Three hollow crossbars span between side plates on a robot. Each open end needs something solid inside for the plate to be screwed to.

- Tube: 50.8 x 25.4 mm outside, 3.2 mm wall, so 44.4 x 19.0 mm inside. It ends flush against the plate.
- One wide face of the tube has two 5.5 mm holes, 10 mm from the end and 6.35 mm each side of the middle.
- The plate, 6.35 mm thick, has two 5.5 mm holes 30 mm apart along the tube's long side, 0.5 mm off its middle toward the drilled face. Screws come from outside, and nothing can be reached within the tube.
- Worst load: a 5 g knock on the rear bumper, 2,860 N on one bar, so 1,430 N across each end.
- Two per bar make 6 a year.

With no access inside the tube, every thread has to be in this piece. It is a block of 6061 sawn from flat bar, 44 x 18 mm, so it slides into the 44.4 x 19.0 mm bore without fitting work. The two face screws pull it against one wall and take up the slack.

It is 25 mm long, enough to surround both pairs of screws. All four holes are tapped M5 right through, which needs no depth setting. The end pair is 30 mm apart and the cross pair 12.7 mm, so they pass each other with 3.6 mm of metal between.

In the worst knock each end screw carries 715 N in shear. On about 9 mm of thread that presses the aluminium with 16 MPa, far below its yield.

The model, in CadQuery:

```python
"""Bar plug."""

import cadquery as cq

BAR_PLUG = (44, 18, 25)
PLUG_END = 15
PLUG_SIDE = 6.35
PLUG_IN = 10

plug = (
    cq.Workplane("XY", origin=(0, 0, -BAR_PLUG[2]))
    .box(*BAR_PLUG, centered=(True, True, False))
    .faces(">Z")
    .workplane(origin=(0, 0, 0))
    .pushPoints([(-PLUG_END, 0), (PLUG_END, 0)])
    .hole(5)
    .faces("<Y")
    .workplane(origin=(0, 0, 0))
    .pushPoints([(s * PLUG_SIDE, -PLUG_IN) for s in (-1, 1)])
    .hole(5)
)

result = plug
```
